This is the rotating core of a 750 W servo motor: 3,000 rpm, 7.2 N m at peak, 390 N radially at -17 mm and 150 N axially, all stations counted rearward from the mounting face. The customer's hub sits on a 14 h6 end that reaches -30 mm, with a 5 x 5 x 25 key centred at -17 and an M3 thread in the end, and must clear fixed parts that reach -3 mm. Behind follow a seal for 20 mm at -2.5 to 2.5, a 20 x 42 x 12 bearing at 6.5, a 48 mm long rotor core with a 21 mm bore at 27, a brake hub 15 mm long with a 19 mm bore and a 6 x 6 x 14 key at 84.2, a 15 x 35 x 11 bearing at 126 that takes thrust both ways, and at 140 a sensor magnet's holder with a 5 mm pin 6 mm long; we make 6,000 a year.

Rotor core, brake hub and rear bearing go on from the rear, so the diameters fall that way from a 24 mm collar: 21.06 for the core, 19.02 for the brake hub, 15.01 for the rear bearing. The collar stops both the front bearing and the core. The core's seat gets a straight knurl of 1 mm pitch, 21.06 mm over its crests, which the model shows as a plain cylinder. Only the crests press into the bore: a plain seat 0.06 mm over the bore would strain the core's sheets past yield.

The customer's end is weakest beside its keyway. Counting only an 11 mm circle there, bending is 40 MPa and shear 28 MPa, together about 62 MPa. C45 carries that, and its surface can be hardened under the seal.

The 14 mm end steps up to 20 mm at -3.5 mm, so a hub drawn against the shoulder runs 0.5 mm clear of the fixed parts. Seal and front bearing share one ground diameter.

Circlip grooves behind the brake hub and the rear bearing hold both in place. The 5 mm hole for the magnet holder has a countersunk mouth, which also serves as the centre for machining. All three journals are ground in one holding, so they run true to each other. For that the front centre is the mouth of the M3 thread. Both mouths are 60 degree countersinks, 6.2 mm across at the rear and 5.3 mm at the thread: on 90 degree mouths, or one only 0.2 mm wide, the usual 60 degree points would ride on edges. Below them remain 6 mm of thread and 5 mm of straight hole round the holder's pin.

The model, in CadQuery:

```python
"""Shaft."""

import math
import cadquery as cq

LEAD_IN = 0.5
PRESS = 0.01  # interference on the shaft: of a bearing on diameter, of the brake hub on radius
M3 = (3, 0.5)
DRILL_POINT = 140
CENTRE_ANGLE = 60  # of the mouths in both ends, which take the grinder's points
FRONT_BEARING = (20, 42, 12, 27)  # 6004
REAR_BEARING = (15, 35, 11, 21.4)  # 6202
FRONT_BEARING_AT, REAR_BEARING_AT = 6.5, 126
BEARING_CLIP, HUB_CLIP = (14.3, 1, 2.2, 3.6), (18, 1.2, 2.5, 3.9)  # DIN 471 15 and 19: groove, thickness, back, lugs
RETAINER_AT = REAR_BEARING_AT + REAR_BEARING[2]
SHEET = 0.5
SHEETS = 96
STACK = SHEET * SHEETS
STACK_AT = 27
CORE_BORE = 21
SHAFT_D, SHAFT_OUT, SHOULDER_R = 14, 30, 0.8
SHAFT_BAND = 0.011  # of h6; the end is ground to its middle
SHOULDER_AT = -3.5  # a hub drawn against it runs 1 clear of the seal boss and 0.5 clear of the spigot
KEY = (5, 25, 3)  # width and height, length, depth of the keyway
KEY_AT = -17  # its middle
KEY_GRIP = 0.02  # both keyways are P9
END_THREAD, END_MOUTH = 8, 1.15  # the mouth is the front centre, 5.3 across
COLLAR_D, KNURL_D, SPACER_D, NECK_D = 24, CORE_BORE + 0.06, 20.8, 18.8  # straight knurl, 1 pitch, 21.06 over its crests; drawn plain
HUB_BORE, HUB_AT, HUB_L = 19, 84.2, 15  # it ends 1.1 before the brake's moving plate, which comes nearer as the lining wears
HUB_KEY = (6, 14, 3.5)
HUB_KEY_AT = HUB_AT + HUB_L / 2
RELIEF_W, RELIEF_DEPTH = 1.5, 0.2  # beside ground shoulders
SHAFT_END_AT = 140
HOLDER_PIN_D = 5
HOLDER_PIN_L = 6


def blind_depth(thread, depth):
    """How deep a tapped hole is drilled at full diameter."""
    return depth + 3 * thread[1]


def drilled(d, depth, thread=None, mouth=0.2):
    """A blind hole from z = 0 down, with its drill point and a centre's mouth; if it is tapped, depth is the thread's."""
    core, deep = (d - thread[1], blind_depth(thread, depth)) if thread else (d, depth)
    point = core / 2 / math.tan(math.radians(DRILL_POINT / 2))
    below = [(core / 2, -depth), (core / 2, -deep)] if thread else []
    return (
        cq.Workplane("XZ")
        .polyline([(0, 0), (d / 2 + mouth, 0), (d / 2, -mouth / math.tan(math.radians(CENTRE_ANGLE / 2))), (d / 2, -depth), *below, (0, -deep - point)])
        .close()
        .revolve(360, (0, 0, 0), (0, 1, 0))
    )


COLLAR_AT = FRONT_BEARING_AT + FRONT_BEARING[2]

FRONT_JOURNAL, REAR_JOURNAL, END_JOURNAL = FRONT_BEARING[0] + PRESS, REAR_BEARING[0] + PRESS, SHAFT_D - SHAFT_BAND / 2
end, front, rear, hub = END_JOURNAL / 2, FRONT_JOURNAL / 2, REAR_JOURNAL / 2, HUB_BORE / 2 + PRESS

SHAFT_GROOVES = [(FRONT_BEARING[0] - 2 * RELIEF_DEPTH, COLLAR_AT - RELIEF_W, RELIEF_W),
                 (REAR_BEARING[0] - 2 * RELIEF_DEPTH, REAR_BEARING_AT, RELIEF_W),
                 (BEARING_CLIP[0], RETAINER_AT, BEARING_CLIP[1] + 0.1), (HUB_CLIP[0], HUB_AT + HUB_L, HUB_CLIP[1] + 0.1)]
KEY_SEAT, HUB_KEY_SEAT = SHAFT_D / 2 - KEY[2], HUB_BORE / 2 - HUB_KEY[2]
HOLDER_HOLE, CENTRE_MOUTH = HOLDER_PIN_L + 1.5, 0.6

# (radius, station) from the front end to the rear
shaft = (
    cq.Workplane("XZ")
    .moveTo(0, -SHAFT_OUT)
    .lineTo(end - LEAD_IN, -SHAFT_OUT)
    .lineTo(end, LEAD_IN - SHAFT_OUT)
    .lineTo(end, SHOULDER_AT - SHOULDER_R)
    .tangentArcPoint((SHOULDER_R, SHOULDER_R))
    .polyline([
        (front - LEAD_IN, SHOULDER_AT), (front, SHOULDER_AT + 2 * LEAD_IN), (front, COLLAR_AT),  # lead-in for the seal
        (COLLAR_D / 2 - 0.3, COLLAR_AT), (COLLAR_D / 2, COLLAR_AT + 0.3), (COLLAR_D / 2, STACK_AT),
        (KNURL_D / 2, STACK_AT), (KNURL_D / 2, STACK_AT + STACK), (SPACER_D / 2, STACK_AT + STACK + 1), (SPACER_D / 2, HUB_AT),
        (hub, HUB_AT), (hub, HUB_AT + HUB_L + 3), (NECK_D / 2, HUB_AT + HUB_L + 4), (NECK_D / 2, REAR_BEARING_AT),
        (rear, REAR_BEARING_AT), (rear, SHAFT_END_AT - LEAD_IN), (rear - LEAD_IN, SHAFT_END_AT),
        (0, SHAFT_END_AT),
    ], includeCurrent=True)
    .close()
    .revolve(360, (0, 0, 0), (0, 1, 0))
)

for d, start, width in SHAFT_GROOVES:
    groove = cq.Workplane("XY", origin=(0, 0, start)).circle(COLLAR_D).circle(d / 2).extrude(width)
    shaft = shaft.cut(groove)

keyway = (  # open at the end
    cq.Workplane("YZ", origin=(KEY_SEAT, 0, KEY_AT - KEY[0] / 2))
    .slot2D(KEY[1] + KEY[0], KEY[0] - KEY_GRIP, 90)
    .extrude(KEY[0])
)
hub_keyway = (  # keyway of the brake hub
    cq.Workplane("YZ", origin=(HUB_KEY_SEAT, 0, HUB_KEY_AT))
    .slot2D(HUB_KEY[1], HUB_KEY[0] - KEY_GRIP, 90)
    .extrude(HUB_KEY[0])
)
shaft = shaft.cut(keyway).cut(hub_keyway)

end_hole = drilled(M3[0], END_THREAD, M3, END_MOUTH).rotate((0, 0, 0), (1, 0, 0), 180).translate((0, 0, -SHAFT_OUT))
# seat of the magnet holder; its mouth is the rear centre
holder_hole = drilled(HOLDER_PIN_D, HOLDER_HOLE, mouth=CENTRE_MOUTH).translate((0, 0, SHAFT_END_AT))

result = shaft.cut(end_hole).cut(holder_hole)
```
